Under a robot's wrist, a gripper's lead and air hose, each 4 mm thick, must be led forward along a Ø68 tube so that they don't flap as the wrist pitches. Measured along the tube from the pitch axis, the pivot barrel ends at 44.5 mm and the turning nose starts at 127.8 mm, and the underside has two M3 threads, 6 mm deep, at 56 and 77 mm. It carries only the pull of those two lines, indoors and in plain view, and 300 are made a year.

A saddle with two long channels needs no tool if it is sintered from PA12 powder, which suits 300 a year; it is painted because it shows.

It runs from 50 to 118 mm, so it stays 5.5 mm off the barrel and almost 10 mm off the nose. It is 50 mm wide and 3.5 mm thick under the tube, enough to sink the heads of two M3 countersunk screws.

The channels are 4.5 mm wide and lie 30° to each side of the bottom. They are open toward the tube and 4 mm deep there, so each line is held against it, with about 4 mm of plastic outside.

The flanks are cut off 24.5 mm below the tube's axis, where they are still 1.4 mm thick. Higher up they would run out to a knife edge. The chamfer at the barrel end is only 0.5 mm for the same reason, which leaves the flanks 0.9 mm there. One of 2.5 mm would be wider than they are thick, and the last 1 mm of each would run out to nothing.

CAD program (CadQuery, mm):

```python
"""Belly cover."""

import math
import cadquery as cq

TUBE_D = 68
BELLY_W, BELLY_LOW, BELLY_FROM, BELLY_TO, BELLY_SCREWS = 50, 37.5, 50, 118, (56, 77)
GUIDE_D, GUIDE_ANGLE = 4.5, 30  # two channels in the belly cover lead a gripper's hose and lead along the wrist
CLEARANCE = {3: 3.4, 4: 4.5, 5: 5.5, 6: 6.6}
SUNK_D = {3: 6.72, 4: 8.96}


def polar(radius, angle, centre=(0, 0)):
    return centre[0] + radius * math.cos(math.radians(angle)), centre[1] + radius * math.sin(math.radians(angle))


def make_belly_cover():
    belly = (
        cq.Workplane("XZ", origin=(0, -BELLY_FROM, 0))
        .center(0, -(BELLY_LOW + 10) / 2)
        .rect(BELLY_W, BELLY_LOW - 10)
        .extrude(BELLY_TO - BELLY_FROM)
        .edges("|Y")
        .fillet(8)
        .faces(">Y")
        .edges()
        .chamfer(0.5)  # the flanks are only 1.4 thick
    )
    tube = cq.Workplane("XZ").circle(TUBE_D / 2).extrude(2 * BELLY_TO)
    guides = (
        cq.Workplane("XZ")
        .pushPoints([polar((TUBE_D + GUIDE_D) / 2 - 0.5, way * GUIDE_ANGLE - 90) for way in (-1, 1)])
        .circle(GUIDE_D / 2)
        .extrude(2 * BELLY_TO)
    )
    # blunt edges
    top = cq.Workplane("XY", origin=(0, 0, -24.5)).box(2 * BELLY_W, 3 * BELLY_TO, 20, centered=(True, True, False))
    underside = cq.Plane(origin=(0, 0, -BELLY_LOW), xDir=(1, 0, 0), normal=(0, 0, -1))
    return (
        belly.cut(tube)
        .cut(guides)
        .cut(top)
        .copyWorkplane(cq.Workplane(underside))
        .pushPoints([(0, y) for y in BELLY_SCREWS])
        .cskHole(CLEARANCE[3], SUNK_D[3], 90, depth=5)
    )


result = make_belly_cover()
```
